Six places in a pool robot's side walls carry a short plastic shaft with a gear on its outer end. Each needs a plain bearing, 120,000 a year in all.

Datum: the wall's outer face, on the shaft's axis.

- The hole in the wall is 23.17 mm at the face and narrows inward by 0.55° a side. It has a flat 10.9 mm from the axis.
- The shaft's journal is 18 mm at 2.8 mm outside the face, where the gear begins. It too narrows inward by 0.55° a side.
- A brush roller's end turns 7.5 mm inside the face.
- Speed is 110 rpm. The worst place, at the drive pinions, carries about 180 N across the shaft.

It runs in pool water with fine sand, without grease. It must not turn in the wall or creep inward, and the gear may rub against it.

Acetal runs well in water without grease, and the load is light: 180/(18 × 8.5) = 1.2 MPa at 0.1 m/s.

Moulded shafts have draft, and a straight bore would touch this one only at its thick end. So the bore tapers with the journal and is moulded with 0.24 mm of play all along. The press fit closes it by about 0.07 mm inside the wall and leaves about 0.17 mm there, which also gives fine sand some room.

The outside follows the hole's taper and is 0.08 mm larger, so it presses in from outside. A bevel at the inner end starts it. The flat stops it from turning and leaves about 1.8 mm of wall there.

A flange 28 mm across and 2.5 mm thick stops it at the wall and gives the gear a face to rub on, with 0.3 mm free. The sleeve goes 6 mm in, clear of the roller. The parting line lies at the flange's seat, and one core forms the bore.

CAD program (CadQuery, mm):

```python
"""Bush. Pressed into the chassis; its bore follows the journal's draft. z runs outward from the seat of its flange"""

import math
import cadquery as cq

FINE_DRAFT = 0.55  # degrees, on ribs, teeth and bores
RUNNING = 0.24
GEAR_X = 145.8
JOURNAL_D = 18
BUSH_X, BUSH_OD, BUSH_FLAT, BUSH_GRIP = 143, 23, 10.8, 0.08  # seat of the flange; a flat keeps it from turning
CHEEK_X = 136


def tan(degrees):
    return math.tan(math.radians(degrees))


def turned(points):
    """The solid turned about z from the corners (radius, z)."""
    return cq.Workplane("XZ").polyline(points).close().revolve(360, (0, 0), (0, 1))


def bush_seat(grow=0):
    """The hole of a bush, with its flat; z runs outward from the seat of the flange."""
    length = BUSH_X - (CHEEK_X - 2)
    spread = length * tan(FINE_DRAFT)
    radius = BUSH_OD / 2 + grow
    width, height = BUSH_OD + BUSH_FLAT, 2 * BUSH_OD
    flat = (
        cq.Workplane("XY", origin=((BUSH_OD - BUSH_FLAT) / 2, 0, -length))
        .rect(width, height)
        .workplane(offset=length)
        .rect(width + 2 * spread, height + 2 * spread)
        .loft(ruled=True)
    )
    return turned([(0, -length), (radius, -length), (radius + spread, 0), (0, 0)]).intersect(flat)


def bore(z):
    return (JOURNAL_D + RUNNING) / 2 - (GEAR_X - BUSH_X - z) * tan(FINE_DRAFT)


flange, deep, r = GEAR_X - BUSH_X - 0.3, 6, BUSH_OD / 2

result = (
    bush_seat(BUSH_GRIP / 2)
    .intersect(turned([(0, -deep), (r - 0.5, -deep), (r + 0.5, 1.2 - deep), (r + 0.5, 0), (0, 0)]))
    .union(cq.Workplane("XY").circle((BUSH_OD + 5) / 2).extrude(flange))
    .cut(turned([(0, -deep), (bore(-deep), -deep), (bore(flange - 0.5), flange - 0.5), (bore(flange) + 0.4, flange), (0, flange)]))
)
```
